Inside the bell-shaped rotor of a turbomolecular pump stands a fixed housing that carries the magnetic bearings and motor and leads their heat down into the base. Heights count from the top of the base's inner boss, which has a 116 mm bore and six M6 threads on a 128 mm circle: a 125 mm pack of steel cores, 84.1 mm across, must sit with its top at 109.5 mm and stay gripped up to 80 °C, lined up by a 3 mm key that reaches up to 122.5 mm at 37.5 mm radius, 22.5° counter-clockwise from a boss thread as seen from above; a 52 x 7 mm backup bearing in a 0.75 mm tolerance ring has its top at 124.2 mm, under a retainer with three M3 screws at 31 mm radius; and a magnet cup with a 107.9 mm flange hangs at -27 mm on four M4 screws at 50 mm radius, one of them in line with the key, pulled down by at most 600 N. The spinning bell is 144 mm wide inside up to 22 mm, narrows to 100 mm at 66 mm, curves inward from 114 mm on a 10 mm radius into a 45° slope, and lets in chlorine when the nitrogen purge is off; we build 600 pumps a year.

Heat decides the material: 6061-T6 conducts well, and nickel plating protects it from chlorine. The column is turned from bar, then drilled and tapped.

The 84 mm bore is 0.048 mm tight on the cores' radius. At 80 °C aluminium outgrows steel by 11.5e-6 × 60 × 42 = 0.029 mm, so the grip remains. The 6 mm wall is what fits between cores and bell with 2 mm of running clearance. Shrinking stresses it to at most 69,000 × 0.048/42 = 79 MPa at room temperature.

A shoulder at 109.5 mm stops the pack, with a relief groove for the hone. A second groove below the pack takes a wire ring, and the flared mouth guides the cores in.

The top edge has a 6 mm chamfer, since a square corner would hit the narrowing bell. At the chamfer's lower corner the clearance falls to 10 - √(8² + 4.1²) = 1.0 mm, still enough for a rotor that its backup bearings catch after 0.1 mm sideways and 0.15 mm up or down. The bearing seat is 6.8 mm deep, so the bearing stands 0.2 mm proud and its retainer clamps it. Below the flange a barrel centres in the base, and its 3 mm rim centres the cup.

The part in build123d (millimetres):

```python
"""Column. Cores and spacers stand between the shoulder under its roof and the ring in its mouth."""

from collections import namedtuple
from build123d import *

PITCH = {3: 0.5, 4: 0.7, 5: 0.8, 6: 1, 8: 1.25, 10: 1.5}
CLEAR = {3: 3.4, 4: 4.5, 5: 5.5, 6: 6.6, 8: 9, 10: 11}
PLAY, EDGE = 0.05, 0.5  # off a spigot's radius, chamfer
DOWN = (Align.CENTER, Align.CENTER, Align.MAX)
Bolts = namedtuple("Bolts", "m r n start")
Bearing = namedtuple("Bearing", "bore outside width")
PAD_H = 15
LEG_H = 33
PLATE_T = 11
PLATE_Z = PAD_H + LEG_H
BASE_Z = PLATE_Z + PLATE_T
BASE_H = 144
REGISTER_H = 3
CAVITY_R = 58
BOSS_R = 70
BOSS_H = 95
CASE_Z = BASE_Z + BASE_H + 1  # underside of the pump's case, 1 mm above the base
SNAP_GROOVE = 2.2
SNAP_DEPTH = 1
ROTOR_Z = CASE_Z + 92
TOP_BEARING = Bearing(40, 52, 7)
DAMPER_T, PROUD = 0.75, 0.2  # the bearings stand proud of their seats, so that the retainers clamp them
TOP_BOLTS = Bolts(3, 31, 3, 0)
COLUMN_Z, COLUMN_H, COLUMN_R, COLUMN_ROOF, COLUMN_FLANGE_T, COLUMN_DROP = BASE_Z + BOSS_H, 124, 48, 10, 10, 27
COLUMN_BOLTS = Bolts(6, 64, 6, 0)
COLLAR_T = 14
JOURNAL_L = 17
SENSOR_L, UPPER_L, MOTOR_L, LOWER_L, SHORT_L, LONG_L = 8, 28, 24, 16, 8, 14  # rings on the shaft
RINGS = [SENSOR_L, SHORT_L, UPPER_L, LONG_L, MOTOR_L, LONG_L, LOWER_L, SHORT_L, SENSOR_L]
RING_Z = [ROTOR_Z - COLLAR_T - JOURNAL_L - sum(RINGS[:i + 1]) for i in range(len(RINGS))]
OVERHANG = 1.5  # of a target beyond each face of its core
CORE_Z = [z + OVERHANG for z in RING_Z[::2]]
CORE_R = 42
PACK_TOP = CORE_Z[0] + SENSOR_L - 2 * OVERHANG
PACK_BORE_R = 39.5
KEY_PLACE = Rot(0, 0, 22.5) * Pos(37.5, 0)
KEY_D = 3
CUP_FLANGE_R = 54
CUP_BOLTS = Bolts(4, 50, 4, 22.5)


def level(z):
    return Pos(0, 0, z)


def circle_of(bolts):
    return [Rot(0, 0, bolts.start + 360 * i / bolts.n) * Pos(bolts.r, 0) for i in range(bolts.n)]


def section(*corners):
    """Half section of a turned piece; a corner is (r, z), (r, z, chamfer) or (r, z, 0, radius)."""
    with BuildSketch(Plane.XZ) as sketch:
        Polygon(*[corner[:2] for corner in corners], align=None)
        for r, z, *size in corners:
            if size:
                vertex = sketch.vertices().sort_by_distance((r, z))[0]
                (chamfer if size[0] else fillet)(vertex, size[-1])
    return sketch.sketch


def tap(places, m, depth):
    """Blind threads, drilled two pitches deeper."""
    with Locations(*places):
        Cylinder(m / 2, depth, align=DOWN, mode=Mode.SUBTRACT)
        Cylinder((m - PITCH[m]) / 2, depth + 2 * PITCH[m], align=DOWN, mode=Mode.SUBTRACT)


def clear(bolts):
    with Locations(*circle_of(bolts)):
        Hole(CLEAR[bolts.m] / 2)


FLIP = Rot(180, 0, 0)
CUP_THREAD = 8
RETAINER_THREAD = 6

roof, seat, mouth, foot = COLUMN_H - COLUMN_ROOF, TOP_BEARING.outside / 2 + DAMPER_T, CORE_R + 4, -COLUMN_DROP - REGISTER_H
lip, floor, shoulder = TOP_BEARING.outside / 2 - 1.5, COLUMN_H + PROUD - TOP_BEARING.width, PACK_TOP - COLUMN_Z
with BuildPart() as column:
    revolve(section(
        (CUP_FLANGE_R, foot, EDGE), (CAVITY_R - PLAY, foot, EDGE), (CAVITY_R - PLAY, 0), (BOSS_R, 0), (BOSS_R, COLUMN_FLANGE_T, EDGE),
        (COLUMN_R, COLUMN_FLANGE_T, 0, 5), (COLUMN_R, COLUMN_H, 6), (seat, COLUMN_H, 0.3), (seat, floor), (lip, floor), (lip, roof),
        (PACK_BORE_R + 1, roof, 0, 1), (PACK_BORE_R + 1, shoulder), (CORE_R, shoulder), (CORE_R, 7.5 - COLUMN_DROP),
        (mouth, 3 - COLUMN_DROP), (mouth, -COLUMN_DROP), (CUP_FLANGE_R, -COLUMN_DROP)), Axis.Z)
    with Locations(level(CORE_Z[-1] - COLUMN_Z), level(shoulder)):  # groove for the ring, relief for the hone
        Cylinder(CORE_R + SNAP_DEPTH, SNAP_GROOVE, align=DOWN, mode=Mode.SUBTRACT)
    with Locations(level(COLUMN_H) * KEY_PLACE):
        Hole(KEY_D / 2 + PLAY, COLUMN_ROOF)
    clear(COLUMN_BOLTS)
    tap(level(COLUMN_H) * circle_of(TOP_BOLTS), TOP_BOLTS.m, RETAINER_THREAD)
    tap([level(-COLUMN_DROP) * place * FLIP for place in circle_of(CUP_BOLTS)], CUP_BOLTS.m, CUP_THREAD)

result = column.part
```
